Each ankle hinge of a wearable chair needs a stop, fixed to the 5 mm heel plate in a 7 mm hole, that ends the swing of the neighbouring ankle plate. Measured from the heel plate's inner face, the ankle plate lies between 4.2 and 9.2 mm, and its slot, 8.6 mm wide on a 24 mm radius, must meet an 8 mm round stop through its whole thickness; beyond it is the wearer's ankle. Should the 7.7 kg unit topple against its stops with its weight 0.4 m from the ankle, each stop takes about 630 N. Use is indoors, and 20 are needed a year.

The stop stands out from one side of a thin plate, so it wants a shoulder that a screw can pull tight. I turn it in one piece from 42CrMo4.

A 6.97 mm spigot enters the heel plate and ends 0.5 mm short of its far face, so that the screw clamps the collar and not the spigot. The collar is 15 mm across and 3.7 mm thick, which leaves 0.5 mm to the moving plate. The 8 mm pin then runs to 9.2 mm, flush with the ankle plate's far face, so all of the slot's 5 mm bears except at the pin's 0.3 mm chamfer, and nothing reaches the wearer.

An M5 thread runs right through. Even if the clamped collar gave no help, the hollow spigot would see 630 × 6.7 / 24.4 mm³ = 173 MPa, which tempered alloy steel carries easily.

The model, in FreeCAD:

```python
"""Ankle stop pin. z = 0 on the heel plate's inner face. A screw draws the collar tight; the pin runs in the ankle plate's slot, through its whole thickness."""

import FreeCAD as App
import Part
from FreeCAD import Vector

PLATE = 5
PLAY, WIDE_PLAY = 0.1, 0.5  # beside each washer and spacer; where a weld or a deep crank sets the gap
LEAD_IN = 0.3
HEEL_X = 51  # inner faces of the heel plates, set out by the thickness of the pins' collars
STOP_PIN_D = 8
ANKLE_STOP_SPIGOT, ANKLE_STOP_COLLAR = 7, (15, 3.7)
THRUST_WASHER = (8, 18, 1)
ANKLE_COLLAR = (18, 3)
ANKLE_X = HEEL_X - 2 * PLAY - THRUST_WASHER[2] - ANKLE_COLLAR[1] - PLATE  # inner faces of the ankle plates


def turned(profile):
    """A turned piece from its half section (radius, z)."""
    points = [Vector(x, 0, z) for x, z in profile]
    face = Part.Face(Part.makePolygon(points + points[:1]))
    return face.revolve(Vector(0, 0, 0), Vector(0, 0, 1), 360)


(collar, thick), end = ANKLE_STOP_COLLAR, HEEL_X - ANKLE_X
spigot, r, foot = (ANKLE_STOP_SPIGOT - 0.03) / 2, STOP_PIN_D / 2, WIDE_PLAY - PLATE
bore = 5 / 2
pin = turned([(bore, foot), (spigot - LEAD_IN, foot), (spigot, foot + LEAD_IN), (spigot, 0), (collar / 2, 0), (collar / 2, thick), (r, thick),
              (r, end - LEAD_IN), (r - LEAD_IN, end), (bore, end)])

result = pin
Part.show(result)
```
